Design the hinged lid over one filter of a pool robot; 80,000 are needed a year. Measured from the robot's centre on the floor (x across, y along travel, z up, mm), it turns on two fixed 4 mm pins at y 147, z 96, which stand free from x ±145.4 to ±154.4, and opens 45° against 8 mm posts at y 118.5, z 140.3, reaching in to x ±149.5. A latch, 60.6 wide, is screwed on at x ±20, z 231 against a face at y 80.3. Shut, the lid must keep the filter's grip down (top at z 222, y 71 to 93, x ±23) and press on a rubber lip at y 146, z 82. The owner may push the open lid with 50 N at its latch, 180 from the hinge. It stands in sun and chlorinated water, and must come on and off without tools.

Sunlight and a large curved skin point to ASA, injection moulded with a 2.5 wall. The knuckles are open towards the robot, so the lid pushes straight onto its pins; a thin catch beside each knuckle then springs over the pin's end and keeps it there.

Each knuckle carries a heel that meets a stop post at 45°. A 50 N push at 180 gives 50 × 180 / 47 / 2 = 96 N per heel, and about 38 MPa where the heel is 3.2 wide and 8.5 high. That is close to what ASA bears, so this is the place to test first.

Two ribs at x ±8 to ±10 end just above the filter's grip and stop it from rising off its inlet. Posts with 2.8 pilots take the latch screws. A bead runs round the lid above its lower band, which has three rows of hexagonal cells, 3.4 deep. Slides form the bead where it runs onto the cheeks.

The model, in build123d:

```python
"""Lid."""

import math
from functools import cache
from build123d import *

SIDES = (1, -1)
WALL = 2.5
SMALL_PILOT = 2.8
SMALL_BOSS = 7.2
HINGE_Y = 147
HINGE_Z = 96
BAY_Y = 82
SIDE_OUT = 167
FAN_Z, FOOT_R, CREST_X, VALLEY_X, CREASE_X, CHEEK_X = 60, 18, 58, 43, 137, 167.5
BODY_ROWS = [(0, 205, 9, 54, 11), (5, 205.6, 9, 54, 11), (10, 207.3, 9, 55, 11), (15, 210, 8.8, 57, 11), (20, 213.8, 8.6, 60, 11.3), (25, 217, 8.6, 61.4, 12),
             (30, 216.3, 9.2, 59.3, 11.5), (35, 213.1, 10.3, 56, 9.5), (40, 210.5, 11.7, 52.2, 7), (45, 209, 13.2, 49.3, 4.8), (50, 208.4, 14.6, 46.3, 2.8), (55, 208.3, 15.8, 43.4, 1.3),
             (60, 208.5, 16.6, 41.5, 0.4), (65, 209.1, 17, 40, 0), (70, 210, 17, 40, 0), (75, 211, 17, 40, 0), (80, 212, 17, 40, 0), (85, 213, 17, 40, 0)]
LID_Y = 45
SEAM = [(165, 40, 0), (165, 75.2, 0), (135, 85.2, 5), (135, 97, 9), (140, 108, 4), (114, 147, 90), (93, 168, 24), (62, 171, 7), (59.5, 244, 11), (LID_Y, 245.5, 3), (LID_Y, 280, 0)]
BAND_FOOT, BAND_SLOPES = (153.5, 89.5), (46, 54)  # the honeycomb band rises from this line, more steeply at the creases than in the middle
BEAD = (68, 209.6, 17, 40, 0)
CELL_PITCH, CELL_DEPTH, CELL_ROWS = 19, 3.4, ((120, 13), (110, 14), (100, 15))
KNUCKLE_X = (149.5, 154)
CATCH_X = (144.3, 147.3)
HEEL = ((36, 30), (-56, 6))
EYE_TOP = 222
LATCH_HALF = 31
LATCH_END = 81
LATCH_PLAY = 0.7
LATCH_SCREWS = [(s * 20, 231) for s in SIDES]
ADD, CUT, CLIP, KEEP = Mode.ADD, Mode.SUBTRACT, Mode.INTERSECT, Mode.PRIVATE


def spot(axis, u, v, at):
    return Vector(*{"x": (at, u, v), "y": (u, at, v), "z": (u, v, at)}[axis])


def polar(r, degrees, u=0, v=0):
    return u + r * math.cos(math.radians(degrees)), v + r * math.sin(math.radians(degrees))


def rect(u0, u1, v0, v1, r=0):
    (u0, u1), (v0, v1) = sorted((u0, u1)), sorted((v0, v1))
    return [(u0, v0, r), (u1, v0, r), (u1, v1, r), (u0, v1, r)]


def centred(half_u, half_v, r=0, u=0, v=0):
    return rect(u - half_u, u + half_u, v - half_v, v + half_v, r)


def symmetric(half):
    """A whole outline from its right half, listed upward."""
    return [*half, *[(-u, v, r) for u, v, r in half[::-1] if u]]


def flipped(corners, side):
    return corners if side > 0 else [(-u, v, r) for u, v, r in corners[::-1]]


def around(corners):
    """Each corner with the directions in and out of it."""
    points = [Vector(u, v) for u, v, _ in corners]
    return [(p, (p - points[k - 1]).normalized(), (points[(k + 1) % len(points)] - p).normalized(), corners[k][2]) for k, p in enumerate(points)]


def grown(corners, by):
    """An anticlockwise outline, offset outward."""
    moved = []
    for p, a, b, r in around(corners):
        q = p + Vector(a.Y + b.Y, -a.X - b.X) * (by / (1 + a.dot(b)))
        moved.append((q.X, q.Y, r and max(r + by * math.copysign(1, a.cross(b).Z), 0.3)))
    return moved


def sketch(axis, corners, at):
    edges, arcs = [], []
    for p, a, b, r in around(corners):
        half = math.acos(max(min(a.dot(b), 1), -1)) / 2
        ends = (p - a * r * math.tan(half), p + (b - a).normalized() * r * (1 / math.cos(half) - 1), p + b * r * math.tan(half)) if r else (p, p)
        arcs.append([spot(axis, q.X, q.Y, at) for q in ends])
    for before, arc in zip([arcs[-1], *arcs], arcs):
        edges.append(Edge.make_line(before[-1], arc[0]))
        if len(arc) == 3:
            edges.append(Edge.make_three_point_arc(*arc))
    return Face(Wire(edges))


def feature(solids, mode):
    if mode != KEEP:
        add(solids, mode=mode)
    return solids[0] if len(solids) == 1 else solids


def cut(*solids):
    feature(list(solids), CUT)


def blend(axis, *levels, mode=ADD):
    """A ruled loft through (corners, place) levels."""
    return feature(loft([sketch(axis, *level) for level in levels], ruled=True, mode=KEEP).solids(), mode)


def pad(axis, corners, start, end, draft=1, mode=ADD):
    """An extrusion that narrows toward its end by the draft angle."""
    if not draft:
        return feature(extrude(sketch(axis, corners, start), abs(end - start), dir=spot(axis, 0, 0, end - start).normalized(), mode=KEEP).solids(), mode)
    return blend(axis, (corners, start), (grown(corners, -abs(end - start) * math.tan(math.radians(draft))), end), mode=mode)


def pocket(axis, corners, mouth, floor, draft=1):
    pad(axis, corners, mouth, floor, draft, CUT)


def turned(axis, profile, spots=((0, 0),), mode=ADD):
    """A profile of (radius, place), revolved about the axis at each spot."""
    face = Face(Wire.make_polygon([spot(axis, r, 0, at) for r, at in profile]))
    solid = revolve(face, Axis((0, 0, 0), spot(axis, 0, 0, 1)), mode=KEEP).solid()
    return feature([solid.translate(spot(axis, u, v, 0)) for u, v in spots], mode)


def boss(axis, spots, d, start, end, draft=0.6, mode=ADD):
    return turned(axis, [(0, start), (d / 2, start), (d / 2 - abs(end - start) * math.tan(math.radians(draft)), end), (0, end)], spots, mode)


def pilot(axis, spots, d, mouth, floor, mode=CUT, draft=0.6):
    """A screw's pilot hole with its lead-in; it has its size 5 deep."""
    way, slope = math.copysign(0.5, floor - mouth), math.tan(math.radians(draft))
    return turned(axis, [(0, mouth), (d / 2 + 0.45, mouth), (d / 2 + 4.5 * slope, mouth + way), (d / 2 - (abs(floor - mouth) - 5) * slope, floor), (0, floor)], spots, mode)


def skin_section(row, inset, lid):
    angle, crest, fall, shoulder, valley = row
    at = lambda x, r: Vector(x, r * math.sin(math.radians(angle)), FAN_Z + r * math.cos(math.radians(angle)))
    way = lambda x, r: (at(x, r) - at(0, 0)).normalized()
    valley, top, shift = valley * lid, crest - inset, 0.04 * inset * valley * lid
    cheek, lean, low = (CHEEK_X if lid else SIDE_OUT) - inset, 0.05 * lid, top + 0.045 * fall - valley
    edges = [Edge.make_three_point_arc(at(-VALLEY_X - shift, low), at(0, low + 0.055 * fall), at(VALLEY_X + shift, low))]
    for s in SIDES:
        floor, rim, crease = at(s * (VALLEY_X + shift), low), at(s * (CREST_X + shift), top), at(s * (CREASE_X - 0.4 * inset), top - fall)
        side, foot = at(s * cheek, crest - fall - shoulder), at(s * (cheek + lean * (crest - fall - shoulder - FOOT_R + inset)), FOOT_R - inset)
        edges += [Edge.make_spline([floor, rim], [way(s, 0.04 * valley - 0.0025 * fall), way(s, 0.02 * valley - 0.0035 * fall)]),
                  Edge.make_three_point_arc(rim, at(s * (CREST_X + CREASE_X) / 2, top - 0.32 * fall), crease),
                  Edge.make_spline([crease, side], [way(s, -0.35 - 0.03 * fall), way(s * lean, -1)]), Edge.make_line(side, foot)]
    return Face(Wire([*edges, Edge.make_line(at(-foot.X, FOOT_R - inset), foot)]))


@cache
def lid_skin(inset):
    return loft([skin_section(row, inset, True) for row in BODY_ROWS[1:]], mode=KEEP).solid()


@cache
def behind_band(depth):
    """All that lies deeper than this behind the honeycomb band."""
    sections, (middle, crease) = [], BAND_SLOPES
    for x in (-180, 0, 180):
        slope = middle + (crease - middle) * (x / CREASE_X) ** 2
        foot = polar(depth, slope + 90, *BAND_FOOT)
        sections.append(sketch("x", [(0, 40, 0), (*polar(-40, slope, *foot), 0), (*polar(120, slope, *foot), 0), (240, 290, 0), (0, 290, 0)], x))
    return loft(sections, mode=KEEP).solid()


LATCH_NOTCH = symmetric([(LATCH_HALF + 0.7, 40, 0), (LATCH_HALF, LATCH_END, 5)])


def hinge_slot(way):
    """A seat for the hinge pin, open this way along y."""
    return flipped([(way * HINGE_Y - 2.1, HINGE_Z - 2.1, 2.05), (way * HINGE_Y + 22, HINGE_Z - 2.35, 0), (way * HINGE_Y + 22, HINGE_Z + 2.35, 0), (way * HINGE_Y - 2.1, HINGE_Z + 2.1, 2.05)], way)


def catch_window(side, mode):
    return pad("x", hinge_slot(1), side * (CATCH_X[0] - 0.3), side * (CATCH_X[1] + 0.3), 0, mode)


(x0, x1), (c0, c1) = KNUCKLE_X, CATCH_X
with BuildPart() as lid:
    add(lid_skin(0))
    loft([skin_section((BEAD[0] + turn, BEAD[1] + 0.18 * turn, *BEAD[2:]), inset, True) for turn, inset in ((-1.6, 0.7), (-0.7, -2.1), (0.7, -2.1), (1.2, 0.7))], ruled=True)  # bead
    add(behind_band(0), mode=CLIP)
    with BuildPart(mode=KEEP) as room:
        add(lid_skin(WALL))
        add(behind_band(WALL), mode=CLIP)
        cut(pad("y", centred(c0 - 1, 17.6, 0, 0, CELL_ROWS[1][0]), 205, 140, 0.6, KEEP) - behind_band(CELL_DEPTH + 2))  # floor of the honeycomb
    cut(room.part)
    with BuildPart(mode=KEEP) as cells:
        for z, count in CELL_ROWS:
            corners = [(u, z + v, 0) for u, v in ((0, -5.6), (8.6, -2.8), (8.6, 2.8), (0, 5.6), (-8.6, 2.8), (-8.6, -2.8))]
            cell = pad("y", corners, z + 71, z + 44, 1, KEEP)
            add([cell.translate(((k - (count - 1) / 2) * CELL_PITCH, 0, 0)) for k in range(count)])
        cut(behind_band(CELL_DEPTH))
    cut(cells.part)
    pad("x", symmetric(SEAM), -190, 190, 0, CUT)
    pocket("z", LATCH_NOTCH, 240, 270, 0)
    with BuildPart(mode=KEEP) as posts:
        boss("y", LATCH_SCREWS, SMALL_BOSS + 0.6, 120, LATCH_END - LATCH_PLAY)
        add(lid_skin(WALL / 2), mode=CLIP)
    add(posts.part)
    pilot("y", LATCH_SCREWS, SMALL_PILOT, LATCH_END - LATCH_PLAY, LATCH_END + 23)
    for s in SIDES:  # ribs that keep the cartridge down on its inlet
        add(pad("y", rect(s * 8, s * 10, EYE_TOP - 0.1, EYE_TOP + 11), 128, BAY_Y - 2, 0.55, KEEP) & lid_skin(WALL / 2))
    for s in SIDES:  # an open knuckle with the heel that stops the lid, and a catch that springs over the end of the pin
        add(pad("y", rect(s * x0, s * x1, HINGE_Z - 5, HINGE_Z + 5), HINGE_Y + 20, HINGE_Y - 3, 0.6, KEEP) & behind_band(1))
        heel = [(rect(s * (x0 + by), s * (x1 - by), HINGE_Z + 2.3 + by, HINGE_Z + v), HINGE_Y + u) for (u, v), by in zip(HEEL, (0.03, 0.85))]
        add(blend("y", *heel, mode=KEEP) & behind_band(1) & lid_skin(WALL / 2))
        pad("x", hinge_slot(-1), s * (x0 - 0.5), s * (x1 + 0.5), 0, CUT)
        catch = pad("y", rect(s * c0, s * c1, HINGE_Z - 1.2, HINGE_Z + 8.5), HINGE_Y + 20, HINGE_Y - 8, 0.6, KEEP) & behind_band(1)
        add(catch - pad("z", [(s * (c0 + 0.5), HINGE_Y - 9, 0), (s * (c1 + 1), HINGE_Y - 9, 0), (s * (c1 + 1), HINGE_Y - 0.5, 0)], HINGE_Z - 5, HINGE_Z + 10, 0, KEEP))
        catch_window(s, CUT)

result = lid.part
```
